Please design the piece that holds the end of the wire liner beside the spool of a welding robot. The datum is the spool's axis, with height zero on the front of the 6 mm steel plate that carries the spool. Your part fastens to the back of that plate, at height -6. Three M6 screws pass through it there on a 46 mm circle, at 112°, 232° and 352° from the direction of the liner, and go on into the spindle's flange. The liner's connector has an M16 × 1.5 thread, 7 mm long. It must point straight at the axis at height 67, with its inlet about 212 mm out. A guard round the spool reaches a radius of 163 mm and a height of 120; stay clear of it. The wire pulls with up to 25 N. Expect dust, weld spatter and the odd knock. We need 400 a year.

The part has to pass behind the spool plate, get beyond the guard and then stand up to height 67. One strip with one square bend does that. I laser-cut it from 6 mm S235, bend it once to a 6 mm inside radius, then tap and tumble it, and powder-coat it with the M16 thread plugged, as powder in the thread would keep the connector out.

The foot lies flat behind the plate and shares the spindle's three screws, so it needs no fixings of its own. The upright's inner face stands at 212 mm, 49 mm clear of the guard, and ends at height 98.

The thread sets the thickness: 6 mm gives four turns of M16 × 1.5. Strength is ample. The wire's 25 N acts 76 mm above the foot's middle, and 25×76/(64×6²/6) is 5 MPa in the 64 mm wide strip. That width also leaves more than 7 mm beside the outermost screw hole. The free corners are rounded to 8 mm.

CAD program (build123d, mm):

```python
"""Liner arm. Lies behind the spool's bracket and reaches round the guard; Z is the spool's axis."""

import math
from typing import NamedTuple
from build123d import *

X, Y, Z = Vector(1, 0, 0), Vector(0, 1, 0), Vector(0, 0, 1)
ORIGIN = Vector(0, 0, 0)
PITCH = {3: 0.5, 4: 0.7, 5: 0.8, 6: 1, 8: 1.25, 10: 1.5, 12: 1.75, 14: 1, 16: 1.5, 20: 1.5, 25: 1.5, 32: 1.5}  # ISO coarse threads; fine ones from M14, for glands
TAP_DRILL = {3: 2.5, 4: 3.3, 5: 4.2, 6: 5, 8: 6.8, 10: 8.5, 12: 10.2, 14: 13, 16: 14.5, 20: 18.5, 25: 23.5, 32: 30.5}
CLEAR = {3: 3.4, 4: 4.5, 5: 5.5, 6: 6.6, 8: 9, 10: 11, 12: 13.5}
POINT, JIG_POINT = math.tan(math.radians(20)), math.tan(math.radians(31))  # height of a drill's point over its radius: 140 degrees, and 118 in a jig
REAM = 0.2


def facing(at, out):
    """The plane through a point that looks along out."""
    return Plane(at, x_dir=Y if abs(out.X) > 0.9 else X, z_dir=out)


def on(at, out, turn=0):
    """Where a round piece sits: its origin on a point, its Z along out."""
    return facing(at, out).location * Rot(0, 0, turn)


def side(y=0):
    return Plane.XZ.offset(-y)


def polar(r, angle):
    return r * math.cos(math.radians(angle)), r * math.sin(math.radians(angle))


def spaced(count, first=0):
    return [first + 360 * k / count for k in range(count)]


def ring(at, out, circle, angles):
    """Points on a bolt circle."""
    return [facing(at, out).from_local_coords(polar(circle / 2, a)) for a in angles]


def profile(points, at=ORIGIN, out=Z):
    """The half section of a round shape, from corners (r, height) or (r, height, radius)."""
    face = Face(Wire.make_polygon([p[:2] for p in points]))
    for p in points:
        if len(p) == 3:
            face = face.fillet_2d(p[2], [min(face.vertices(), key=lambda v: math.dist((v.X, v.Y), p[:2]))])
    frame = facing(at, out)
    return Plane(at, x_dir=frame.x_dir, z_dir=-frame.y_dir) * face


class Holes(NamedTuple):
    """Like holes in one face. A tapped one is drawn at its major diameter."""
    spots: list
    out: Vector
    d: float
    depth: float
    tapped: bool = False
    through: bool = True
    sink: tuple = ()  # counterbore: diameter, depth
    reamed: bool = False
    fine: float = 0  # pitch of a fine thread
    cone: bool = False  # the counterbore ends in a countersink
    runout: float = 0  # of the drill, past a reamer
    point: float = POINT

    @property
    def pitch(self):
        return self.fine or PITCH[self.d]

    @property
    def core(self):
        """The drill's diameter."""
        return self.d - self.fine if self.fine else TAP_DRILL[self.d] if self.tapped else round(self.d - REAM * self.reamed, 1)

    def drilled(self):
        """The depth of the full drill diameter."""
        return self.depth + (0 if self.through else 3 * self.pitch if self.tapped else self.runout)

    def countersink(self):
        """Its diameter and its depth, where it starts in the cone of the counterbore's drill."""
        return self.sink[0] - 2, self.sink[1] + JIG_POINT

    def section(self):
        r, core = self.d / 2, self.core / 2
        mouth = [(self.sink[0] / 2, 0), (self.sink[0] / 2, -self.sink[1]), (r, -self.sink[1])] if self.sink else [(r, 0)]
        if self.cone:
            d, sunk = self.countersink()
            mouth[2:] = [(d / 2, -sunk), (r, r - d / 2 - sunk)]
        runout = [(core, -self.depth), (core, -self.drilled())] if self.drilled() > self.depth else []
        return [(0, 0), *mouth, (r, -self.depth), *runout, (0, -self.drilled() - (0 if self.through else core * self.point))]

    def cutters(self):
        one = Solid.revolve(profile(self.section()), 360, Axis.Z)
        return [one.moved(on(p, self.out)) for p in self.spots]


def tapped(spots, out, size, depth, through=False):
    return Holes(spots, out, size, depth, True, through)


def clearance(spots, out, size, depth, sink=()):
    return Holes(spots, out, CLEAR[size], depth, sink=sink)


def machine(*features):
    """Cuts holes, seats and grooves from the piece that is being built."""
    if features:
        add([cutter for feature in features for cutter in feature.cutters()], mode=Mode.SUBTRACT, clean=False)


SPOOL_PLATE_T = 6
SPOOL_W = 100
SPOOL_FROM = 19
LINER_ANGLE, LINER_R, LINER_ARM_W, LINER_ARM_END, LINER_Z = -142, 212, 64, 98, SPOOL_FROM + SPOOL_W / 2 - 2  # the arm that holds the liner's end, about the spool's axis
BRACKET_CORNER = 8
SPINDLE_CIRCLE = 46
LINER_THREAD, SPINDLE_ANGLES = 16, spaced(3, 90)
LINER_ARM_HOLES = [clearance(ring(-Z * SPOOL_PLATE_T, Z, SPINDLE_CIRCLE, [a - LINER_ANGLE for a in SPINDLE_ANGLES]), Z, 6, SPOOL_PLATE_T),
                   tapped([Vector(LINER_R + SPOOL_PLATE_T, 0, LINER_Z)], X, LINER_THREAD, SPOOL_PLATE_T, True)]


def bent(corners, t, r):
    """The edge view of a strip of thickness t, bent square at the corners of its middle line, with inner radius r."""
    middle = Wire.make_polygon(corners, close=False)
    middle = middle.fillet_2d(r + t / 2, [v for v in middle.vertices() if all(math.dist((v.X, v.Y), c) > 0.01 for c in (corners[0], corners[-1]))])
    ribbons = []
    for edge in middle.edges():
        sides = [[edge @ k + (edge % k).cross(Z) * way * t / 2 for k in (0, 0.5, 1)] for way in (1, -1)]
        curves = [Edge.make_line(a, c) if edge.geom_type == GeomType.LINE else Edge.make_three_point_arc(a, b, c) for a, b, c in sides]
        ribbons.append(Face(Wire([*curves, Edge.make_line(sides[0][0], sides[1][0]), Edge.make_line(sides[0][2], sides[1][2])])))
    return ribbons


t = SPOOL_PLATE_T
with BuildPart() as arm:
    for ribbon in bent([(-LINER_ARM_W / 2, -1.5 * t), (LINER_R + t / 2, -1.5 * t), (LINER_R + t / 2, LINER_ARM_END)], t, t):
        extrude(side(-LINER_ARM_W / 2) * ribbon, amount=LINER_ARM_W, dir=Y)
    fillet([*arm.edges().filter_by(Axis.Z).group_by(Axis.X)[0], *arm.edges().filter_by(Axis.X).group_by(Axis.Z)[-1]], BRACKET_CORNER)
    machine(*LINER_ARM_HOLES)

result = arm.part
```
